Two driven wheels under a toy robot sit in a round swivelling case, and its lower half has yet to be designed. With the swivel axis and the floor as datum, the upper half is 41.2 mm across with a 1.3 mm wall and ends 13 mm high, level with the centre of a 2 x 37 mm axle along x; its screw posts, 4.6 mm across at their ends and for 2.2 x 6.5 screws, are at (-3, -11.5) and (3, 11.5) and end at 12.2, and its axle bearings begin 13.9 mm out. The wheels are 26 mm across and 5.6 wide, centred 10.5 mm each side. Floor loads push the axle up into the other half, so this one only carries the wheel set when the toy is lifted, but it must not touch the floor when the robot leans 7 degrees; 100,000 a year.

The load is small, so clearance shapes this part. It is a shallow ABS dish with 1.3 mm walls, and its floor is 2.5 mm up. At a 7-degree lean the ground rises 0.123 mm per millimetre, so I draw the bottom in to an 18.6 mm radius: 2.3 mm of rise there still clears.

Each wheel passes through a slot 6.4 by 20 mm. At the top of the dish's floor, 3.8 mm high, the tyre's chord is 18.4 mm, which leaves 0.8 at each end.

Two blocks by the wall have half-round grooves and close the axle's bearings from below. As they split at the axle's centre, the wheel set is laid in complete.

The screws come from below in wells 4.8 mm wide. The well walls reach down to 2.1 mm, but they lie within 15.5 mm of the axis, where the ground rises only 1.9. Shallow sockets at their tops locate the other half's posts.

The model, in FreeCAD:

```python
"""Turret cover."""

from math import radians, tan

import FreeCAD as App
import Part
from FreeCAD import Vector

RIB_DRAFT = 0.6
SMALL_CLEAR = 2.5
SMALL_BOSS = 4.6
SMALL_WELL = 4.8
SHAFT_D = 2
RUNNING_PLAY = 0.15
RUNNING_BORE = SHAFT_D + RUNNING_PLAY
GATE_ROOM = 0.5
WHEEL_D = 26
WHEEL_X = 10.5
WHEEL_WIDE = 5.6
WHEEL_BOSS = 0.4
AXLE_Z = WHEEL_D / 2
AXLE_LENGTH = 37
TURRET_R = 20.6
TURRET_WALL = 1.3
TURRET_FLOOR = 2.5
TURRET_BOTTOM_R = 18.6
TURRET_SCREWS = ((-3, -11.5), (3, 11.5))


def both(*shapes):
    return [*shapes, *(shape.mirror(Vector(0, 0, 0), Vector(1, 0, 0)) for shape in shapes)]


def post(x, y, tip, root, d, lean=RIB_DRAFT):
    """A round post or hole, d across at its tip and wider toward its root."""
    base, way, high = Vector(x, y, tip), Vector(0, 0, root - tip), abs(root - tip)
    if lean:
        return Part.makeCone(d / 2, d / 2 + high * tan(radians(lean)), high, base, way)
    return Part.makeCylinder(d / 2, high, base, way)


def pin(x, y, start, end, d):
    return post(x, y, start, end, d, 0)


def rib(x0, x1, y0, y1, tip, root, lean=RIB_DRAFT):
    """A rib or pocket of these sizes at its tip, and wider toward its root."""
    def outline(z, grow):
        a, b, c, d = x0 - grow, x1 + grow, y0 - grow, y1 + grow
        return Part.makePolygon([Vector(a, c, z), Vector(b, c, z), Vector(b, d, z), Vector(a, d, z), Vector(a, c, z)])

    wider = abs(root - tip) * tan(radians(lean))
    return Part.makeLoft([outline(root, wider), outline(tip, 0)], True, True)


AXLE_BLOCK = WHEEL_X + WHEEL_WIDE / 2 + WHEEL_BOSS + 0.2


def axle_bore():
    return Part.makeCylinder(RUNNING_BORE / 2, AXLE_LENGTH + 0.6, Vector(-AXLE_LENGTH / 2 - 0.3, 0, AXLE_Z), Vector(1, 0, 0))


TURRET_SCREW_Z = AXLE_Z - 2.3

inner, floor = TURRET_R - TURRET_WALL, TURRET_FLOOR + TURRET_WALL
profile = [(0, TURRET_FLOOR), (TURRET_BOTTOM_R, TURRET_FLOOR), (TURRET_R - 0.1, 6.5), (TURRET_R, AXLE_Z), (inner, AXLE_Z), (inner - 0.1, 6.8),
           (TURRET_BOTTOM_R - 0.8, floor), (0, floor), (0, TURRET_FLOOR)]
cover = Part.Face(Part.makePolygon([Vector(x, 0, z) for x, z in profile])).revolve(Vector(0, 0, 0), Vector(0, 0, 1), 360)

axle_rib = rib(AXLE_BLOCK + GATE_ROOM, inner + 0.3, -1.9, 1.9, AXLE_Z, floor - 0.2, lean=0.5)
axle_rib = axle_rib.common(post(0, 0, floor - 0.2, AXLE_Z, 2 * TURRET_BOTTOM_R, 18))
cover = cover.multiFuse(both(axle_rib)).removeSplitter()
cover = cover.cut(axle_bore())

wide, high = WHEEL_WIDE + 0.8, 2 * floor + 0.2
for x in (WHEEL_X, -WHEEL_X):
    cover = cover.cut(Part.makeBox(wide, 20, high, Vector(x - wide / 2, -10, -high / 2)))

# The wells for the screws stand a little under the floor, and clear the ground when the robot leans 7 degrees
for x, y in TURRET_SCREWS:
    cover = cover.fuse(post(x, y, AXLE_Z, TURRET_FLOOR - 0.4, SMALL_WELL + 2.2)).removeSplitter()
    for hole in (post(x, y, TURRET_SCREW_Z, 0, SMALL_WELL), pin(x, y, 0, AXLE_Z, SMALL_CLEAR), pin(x, y, AXLE_Z - 0.8, AXLE_Z, SMALL_BOSS + 0.2)):
        cover = cover.cut(hole)

result = cover.removeSplitter()
Part.show(result)
```
